- Closes one trunnion of a hand-tilted rotary table, locks the tilt against the fixed cheek and carries the degree scale.
- Datum: tilt axis and the cheek's outer face. Angles start at the rearward horizontal, upwards positive. The part turns upwards with the head.
- Trunnion: ring face of 120 to 170 mm diameter, 16 mm inside the datum face in a 170 mm bore; six M12 threads on 72 mm radius, every 60° from 0° when flat.
- Cheek, on 102 mm radius: M12 lock-bolt threads at -20, 20, 160 and 200°; 12 mm dowels at -32 and 148°, standing 16 mm proud, which end the travel at 90.5°.
- Fixed vernier beside the scale: 122.5 mm radius, from 49.5 to 78.5°, 30 divisions over 29°, with its zero at 78.5°.
- Travel 0 to 90°, read to 2′.
- Lock: 2.5 kN × 0.32 m + 300 Nm of weight = 1,100 Nm.
- Coolant and chips; 40 a year.

The cap must hold 1,100 Nm by friction alone, at any angle. Four bolts at 40 kN each on 102 mm radius give 4 × 40,000 × 0.12 × 0.102 = 1,960 Nm.

It is turned from C45 and plated against coolant. A 169.8 mm spigot, 16 mm long, reaches the trunnion inside the cheek's bore. Six sunk M12 screws hold it there, while the 18 mm thick flange bears on the cheek.

Two arc slots, 13.5 mm wide, each pass two bolts and a dowel. Their centre lines span 144°: 90.5° of travel, the spread of bolts and dowel, and 2° to spare when flat. Their ends meet both dowels at 90.5°, so upright is set by the scale.

The flange is 244 mm across, which leaves 13 mm of metal outside the slots and brings the scale within 0.5 mm of the vernier's radius. It has 121 lines at 1°, because the vernier needs 29° beyond the 90° of travel. They are vees 0.24 mm wide. With lines alone one ten could be taken for another, and the tilt set wrong by 10° or more, so the tens from 0 to 90 are engraved 1.5 mm beyond their 5.5 mm lines. These figures are 4 mm high, in straight strokes 0.5 mm wide and 0.2 mm deep. Their heads point to the cheek, so that they stand upright to a reader on the cap's side of the table.

CAD program (CadQuery, mm):

```python
"""Scale cap, as it stands when the table is flat.

The origin is on the tilt axis in the cheek's outer face: x to the rear, y down, z outward. Angles here thus count downwards.
"""

import math
import cadquery as cq


def polar(r, angle):
    return (r * math.cos(math.radians(angle)), r * math.sin(math.radians(angle)))


TILT_END = 90.5
FAR_T = 44
JOURNAL_D = 170
LINE_DEPTH = 0.12
FLANGE_T = 12
TRUNNION_L = 40
CAP_SCREW_R = 72
SCALE_D = 244
SCALE_T = 18
SCALE_SPIGOT = FLANGE_T + FAR_T - TRUNNION_L
LOCK_R, LOCK_SLOT, LOCK_SPREAD = 102, 13.5, 20  # the tilt lock's four bolts pass through two arc slots of the scale cap
STOP_DOWEL_D, STOP_SPREAD = 12, 32  # just past upright the slots end on two hardened dowels
LOCK_SLOT_SPAN = (-LOCK_SPREAD - 2, STOP_SPREAD + TILT_END - math.degrees((LOCK_SLOT - STOP_DOWEL_D) / 2 / LOCK_R))
VERNIER_AT = 64
VERNIER_ZERO = 14.5


def cut_ticks(body, r, z, ticks):
    """Engraves (angle, length) ticks, as vees of 90 degrees, on a drum of radius r, along z from its edge."""
    vee = [(r + LINE_DEPTH, -2 * LINE_DEPTH), (r - LINE_DEPTH, 0), (r + LINE_DEPTH, 2 * LINE_DEPTH)]
    tools = [
        cq.Workplane("XY", origin=(0, 0, z))
        .polyline(vee)
        .close()
        .extrude(length)
        .rotate((0, 0, 0), (0, 0, 1), a)
        .val()
        for a, length in ticks
    ]
    return body.cut(cq.Compound.makeCompound(tools))


def graduation(count, start, step, lengths=(5.5, 4.5, 3)):
    return [(start + k * step, lengths[0 if k % 10 == 0 else 1 if k % 5 == 0 else 2]) for k in range(count)]


SCALE_TICKS = graduation(121, -VERNIER_AT - VERNIER_ZERO, 1)
SCALE_FIGURES = [(angle, str(10 * k)) for k, (angle, _) in enumerate(SCALE_TICKS[:91:10])]  # the tens from 0 to 90

# Block figures, cut in straight strokes; each stroke's middle is given to the right and up from the figure's own
FIGURE_H, FIGURE_W, FIGURE_PITCH, FIGURE_LINE, FIGURE_DEPTH = 4, 2.5, 3.5, 0.5, 0.2
FIGURE_Z = 9  # middle of the figures, beyond the longest lines
STROKES = {"a": (0, 2), "b": (1, 1), "c": (1, -1), "d": (0, -2), "e": (-1, -1), "f": (-1, 1), "g": (0, 0)}
DIGITS = ("abcdef", "bc", "abdeg", "abcdg", "bcfg", "acdfg", "acdefg", "abc", "abcdefg", "abcdfg")


def cut_figures(body, r, z, figures):
    """Engraves (angle, figures) pairs on a drum of radius r, about z, with their heads towards its edge."""
    wide, high = FIGURE_W - FIGURE_LINE, (FIGURE_H - FIGURE_LINE) / 2
    tools = []
    for a, figure in figures:
        for k, digit in enumerate(figure):
            middle = (k - (len(figure) - 1) / 2) * FIGURE_PITCH
            for right, up in (STROKES[s] for s in DIGITS[int(digit)]):
                length, height = (0, high) if right else (wide, 0)
                tools.append(
                    cq.Workplane("XY", origin=(r, -middle - right * wide / 2, z - up * high / 2))
                    .box(2 * FIGURE_DEPTH, length + FIGURE_LINE, height + FIGURE_LINE)
                    .rotate((0, 0, 0), (0, 0, 1), a)
                    .val()
                )
    return body.cut(cq.Workplane("XY").newObject(tools))


def arc_slot(r, span, width, depth):
    start, end = span
    middle = (start + end) / 2
    inner, outer = r - width / 2, r + width / 2
    return (
        cq.Workplane("XY")
        .moveTo(*polar(outer, start))
        .threePointArc(polar(outer, middle), polar(outer, end))
        .tangentArcPoint(polar(inner, end), relative=False)
        .threePointArc(polar(inner, middle), polar(inner, start))
        .tangentArcPoint(polar(outer, start), relative=False)
        .close()
        .extrude(depth)
    )


# Scale disc and its spigot, with their edges broken
cap = (
    cq.Workplane("XY")
    .circle(SCALE_D / 2)
    .extrude(SCALE_T)
    .edges("%CIRCLE")
    .chamfer(0.5)
    .faces("<Z")
    .workplane()
    .circle((JOURNAL_D - 0.2) / 2)
    .extrude(SCALE_SPIGOT)
    .faces("<Z")
    .edges()
    .chamfer(0.5)
)

# Cap screws
cap = cap.faces(">Z").workplane().polarArray(CAP_SCREW_R, 0, 360, 6).cboreHole(13.5, 21, 13)

# Tilt lock slots
lock_slot = arc_slot(LOCK_R, LOCK_SLOT_SPAN, LOCK_SLOT, SCALE_T)
cap = cap.cut(lock_slot).cut(lock_slot.rotate((0, 0, 0), (0, 0, 1), 180))

cap = cut_ticks(cap, SCALE_D / 2, 0, SCALE_TICKS)
cap = cut_figures(cap, SCALE_D / 2, FIGURE_Z, SCALE_FIGURES)

result = cap
```
